The turning head of a hand riveter is held to its body by this axle, which lets the head turn freely by hand while a drive rod works through its middle. Taking the body's joint face as datum, the body has a 16 mm bore through a 10.35 mm wall, opening behind into a 21.5 mm recess; in front come a 0.3 mm gap, a 1 mm washer with a 14.2 mm hole, to be clamped against the head, and the head's 11.5 mm wall with an M14 × 1 thread that starts 1 mm deep. The rod is 7 mm thick, strays up to 1.2 mm from the axis, and pushes the head away from the body with up to 5.5 kN. The axle is tightened from the recess side, runs in grease, and is needed 100,000 times a year.

The load only pulls head and body apart, so a flange at one end and a thread at the other are enough to carry it. The axle turns with the head, while the body drags at the flange and could unscrew it, so the thread is kept free of grease and set with thread lock. The axle is cold formed in 42CrMo4, its thread is rolled, and it is drilled through and hardened.

- **Bore:** 10 mm. The rod needs 7 + 2 × 1.2 = 9.4 mm.
- **Thread:** the hollow section at its root is about 49 mm², so 5.5 kN gives 110 MPa.
- **Flange:** 21.2 mm across and 3 mm thick. The 0.2 mm radius under it reaches 8.14 mm from the axis, past the edge of the 16 mm bore, which is drawn sharp and so holds the flange at least 0.06 mm off its seat. A 0.3 mm chamfer on the bore's edge is therefore asked of the body's designer, and must be there before the body is made. The flange then bears from 16.6 mm to its rounded rim at 20.8 mm, and presses on the aluminium with 5500 / 123 = 45 MPa.
- **Journal:** 15.88 mm, for 0.12 mm of play without grinding.

The length from flange to shoulder matters most. It is 10.65 mm against a wall of 10.35 mm, so the shoulder clamps the washer while the body keeps 0.3 mm of play. Both faces are formed in one die, and the length is held to ±0.1 mm. A slot 2.5 mm wide across the flange takes the driver.

CAD program (OpenSCAD, mm):

```openscad
// Axle, with its flange up. z = 0 is midway between the faces of body and head, 0.65 mm in front of the body's joint face.

$fn = 96;
eps = 0.01;

INDEX_T = 1;     // the washer between the faces
END_PLAY = 0.3;  // the body's end play
GAP = INDEX_T + END_PLAY;
AXLE_D = 16;
AXLE_THREAD = 14;  // M14 x 1
AXLE_PITCH = 1;
RUN_OUT = 1.5;
AXLE_BORE = 10;
FLANGE_D = 21.2;
FLANGE_T = 3;
FLANGE_SEAT = 11;
DRIVE_SLOT = 2.5;  // for the screwdriver
DRIVE_DEPTH = 1.5;
HEAD_WALL = 11.5;
PLAY = 0.12;  // of the hardened, unground journal in the body's bore
SHOULDER = INDEX_T - GAP / 2;

AXLE_TIP = -GAP / 2 - HEAD_WALL;
AXLE_TOP = FLANGE_SEAT + FLANGE_T;
JOURNAL_R = (AXLE_D - PLAY) / 2;
BLANK_R = (AXLE_THREAD - 0.65 * AXLE_PITCH) / 2;

TOP_FILLET = 0.5;
SEAT_FILLET = 0.2;  // needs the 0.3 mm chamfer on the body's bore
SHOULDER_FILLET = 0.4;

// Points of an arc about [x, z], from angle a to angle b
function arc(x, z, r, a, b, steps = 8) =
    [for (i = [0:steps]) let (t = a + (b - a) * i / steps) [x + r * cos(t), z + r * sin(t)]];

AXLE_PROFILE = concat(
    [[0, AXLE_TOP]],
    arc(FLANGE_D / 2 - TOP_FILLET, AXLE_TOP - TOP_FILLET, TOP_FILLET, 90, 0),
    arc(FLANGE_D / 2 - SEAT_FILLET, FLANGE_SEAT + SEAT_FILLET, SEAT_FILLET, 0, -90),
    arc(JOURNAL_R + SEAT_FILLET, FLANGE_SEAT - SEAT_FILLET, SEAT_FILLET, 90, 180),
    [[JOURNAL_R, SHOULDER]],
    arc(BLANK_R + SHOULDER_FILLET, SHOULDER - SHOULDER_FILLET, SHOULDER_FILLET, 90, 180),
    [
        [BLANK_R, SHOULDER - RUN_OUT],
        [AXLE_THREAD / 2, SHOULDER - RUN_OUT],
        [AXLE_THREAD / 2, AXLE_TIP + 0.6],
        [AXLE_THREAD / 2 - 0.7, AXLE_TIP],
        [0, AXLE_TIP]
    ]
);

// Along z, from the middle of the joint
module axle() {
    difference() {
        rotate_extrude() polygon(AXLE_PROFILE);

        translate([0, 0, AXLE_TIP - eps])
            cylinder(d = AXLE_BORE, h = AXLE_TOP - AXLE_TIP + 2 * eps);

        translate([0, 0, AXLE_TOP])
            cube([2 * FLANGE_D, DRIVE_SLOT, 2 * DRIVE_DEPTH], center = true);
    }
}

axle();
```
